- Joins two live electrode holders to the steel rod that presses them down, and keeps all three apart electrically.
- Datum: rod axis, z = 0 at the holders' upper edge beside the rod, down negative.
- Rod: comes from above, threaded M8, ends at z = −13.
- Holders: brass, one on each side, inner faces at x = ±7, each with a ledge at z = −16 to push on.
- Each holder has three M3 screws along x, entering 6 mm, at (y, z) = (7.5, −3.5), (7.5, −10.5) and (−7.5, −7).
- Pressing force up to 75 N at full stroke. Side knock of 150 N at z = −45.
- 1.5 kA for 4 ms every 3 s warms the holders.
- 4,000 a year.

This block must insulate, hold threads and stay stiff when warm. A thermoplastic would creep under the screws, so I mill phenolic laminate.

It is 14 mm wide to fill the space between the holders, 24 mm along y and 16 mm high. Its flat underside sits on both ledges, so the pressing force doesn't load the screws. The six screws share three through holes tapped M3. Screws from opposite sides end 2 mm apart, which keeps the poles separate.

The rod has to stop 3 mm above the ledges, which leaves only 13 mm of thread in the block. A collar 12 mm across and 3 mm high on top brings that to 16 mm, twice the rod's diameter. The knock makes 6 Nm about the middle of the thread, about 19 MPa of pressure on it, which the laminate can take. Between the M8 hole and the M3 holes 2 mm of wall remain. Adhesive locks the rod.

The model, in build123d:

```python
"""Insulator."""

import math
from build123d import *

ROD_D = 8
INSULATOR, INSULATOR_COLLAR = (14, 24, 16), (12, 3)
HOLDER_SCREWS = ((7.5, -3.5), (7.5, -10.5), (-7.5, -7))
LOW = (Align.CENTER, Align.CENTER, Align.MIN)
HIGH = (Align.CENTER, Align.CENTER, Align.MAX)


def sideways(x, y, z):
    """On a side face of the block, looking away from the rod."""
    return Pos(x, y, z) * Rot(0, math.copysign(90, x), 0)


def holder_screws(x):
    return [sideways(x, y, z) for y, z in HOLDER_SCREWS]


with BuildPart() as block:
    Box(*INSULATOR, align=HIGH)
    Cylinder(INSULATOR_COLLAR[0] / 2, INSULATOR_COLLAR[1], align=LOW)
    Hole(ROD_D / 2)  # M8, locked on the rod with adhesive
    with Locations(*holder_screws(INSULATOR[0] / 2)):
        Hole(1.5)  # M3; the screws of the two holders end 2 apart

result = block.part
```
